This is the output shaft of a robot arm's elbow gearbox. It takes up to 55 Nm from a bronze worm wheel to the forearm, and a 4 mm cable must pass through its middle, sealed by a rubber sleeve of 13.3 mm.

Heights are from the wheel's mid-plane, toward the forearm:
- wheel: −5.5 to 10.5 mm, its bore is still open, up to 28 mm across;
- crossed roller bearing 30 × 55 × 10: 10.5 to 20.5; it takes all tilting loads;
- lip seal 35 × 45 × 4: 22 to 26, where the housing ends;
- forearm hub: 42 mm bore from 28 to a floor at 39, with four 5.5 mm holes, the first at 45 degrees, and two 4 mm dowel holes at 90 and 270 degrees, all on a 31 mm circle.

A KM4 lock nut (M20 × 1) with an MB4 tab washer goes on below the wheel. Weight at the elbow costs shoulder torque. 60 a year.

One nut should clamp everything. The shaft steps up from the M20 × 1 thread to a 24 mm hexagon, a 30 mm journal and a 35 mm shoulder. The nut pushes the wheel against the bearing's inner ring, and that against the shoulder. Thread, journal and seal land are turned in one chucking, so they run true.

The hexagon carries the torque without a loose key. A 24/13 mm ring inside it sees about 22 MPa at 55 Nm, so 7075 is strong enough and a third of steel's weight. The 13 mm bore grips the cable's sleeve.

The flange, 41.95 mm, starts 1 mm clear of the housing and centres the forearm hub. Four M5 threads clamp it. The two dowels could take the peak alone: 55 / 0.0155 / 2 = 1,774 N each, or 141 MPa in shear. A 4 mm slot through the thread holds the washer's tab and leaves 1.8 mm over the bore.

The model, in CadQuery:

```python
"""Elbow shaft."""

from math import cos, pi
import cadquery as cq

LEAD = 0.5  # the usual lead-in
SNUG = 0.008
DOWEL_TIGHT = 0.02
HEX_PLAY = 0.04
PITCH = 0.8  # M5, ISO 261 coarse

OUTPUT_HEX_Z, NUT_THREAD, TAB_W, TAB_SLOT = (-3.5, 10.7), (-13.5, -5.3), 4, (8.3, -5.6)  # slot for the MB4 washer's tab: its floor and the centre of its round end
HUB_PCD = 31
SEAT_R = (30 + SNUG) / 2
TOP = 39

# (radius, z)
OUTPUT_END = [
    (6.5, NUT_THREAD[0] + LEAD),
    (6.5 + LEAD, NUT_THREAD[0]),
    (10 - 0.7, NUT_THREAD[0]),
    (10, NUT_THREAD[0] + 0.7),
    (10, NUT_THREAD[1]),
    (9.25, NUT_THREAD[1]),
    (9.25, OUTPUT_HEX_Z[0]),
    (13.75 - LEAD, OUTPUT_HEX_Z[0]),
    (13.75, OUTPUT_HEX_Z[0] + LEAD),
    (13.75, OUTPUT_HEX_Z[1]),
    (SEAT_R - LEAD, OUTPUT_HEX_Z[1]),
    (SEAT_R, OUTPUT_HEX_Z[1] + LEAD),
    (SEAT_R, 20.5),
    (17.5 - LEAD, 20.5),
    (17.5, 20.5 + LEAD),
]
ELBOW_SHAFT = OUTPUT_END + [
    (17.5, 27),
    (20.975, 27),
    (20.975, TOP - LEAD),
    (20.975 - LEAD, TOP),
    (6.5 + 1, TOP),
    (6.5, TOP - 1),
]


def wheel_seat(body):
    """The hexagon for the worm wheel, and the slot for the inner tab of its DIN 5406 washer."""
    flats = (
        cq.Workplane("XY", origin=(0, 0, OUTPUT_HEX_Z[0]))
        .circle(24)
        .polygon(6, (24 - HEX_PLAY) / cos(pi / 6))
        .extrude(OUTPUT_HEX_Z[1] - OUTPUT_HEX_Z[0])
    )
    floor, end = TAB_SLOT
    start = NUT_THREAD[0] - 3
    slot = (
        cq.Workplane("XZ", origin=(0, 11, 0))
        .center(0, (start + end) / 2)
        .slot2D(end - start + TAB_W, TAB_W, 90)
        .extrude(11 - floor)
    )
    return body.cut(flats).cut(slot)


shaft = cq.Workplane("XZ").polyline(ELBOW_SHAFT).close().revolve(360, (0, 0, 0), (0, 1, 0))
shaft = wheel_seat(shaft)

# blind M5 threads, with the tap drill two spare pitches deeper
shaft = (
    shaft.faces(">Z")
    .workplane(origin=(0, 0, TOP))
    .polarArray(HUB_PCD / 2, 45, 360, 4)
    .cboreHole(5 - PITCH, 5, 8.5, 8.5 + 2 * PITCH)
)

# blind reamed dowel holes, with the drill a little deeper
dowel = 4 - DOWEL_TIGHT
result = (
    shaft.faces(">Z")
    .workplane(origin=(0, 0, TOP))
    .polarArray(HUB_PCD / 2, 90, 360, 2)
    .cboreHole(dowel - 0.2, dowel, 6, 7)
)
```
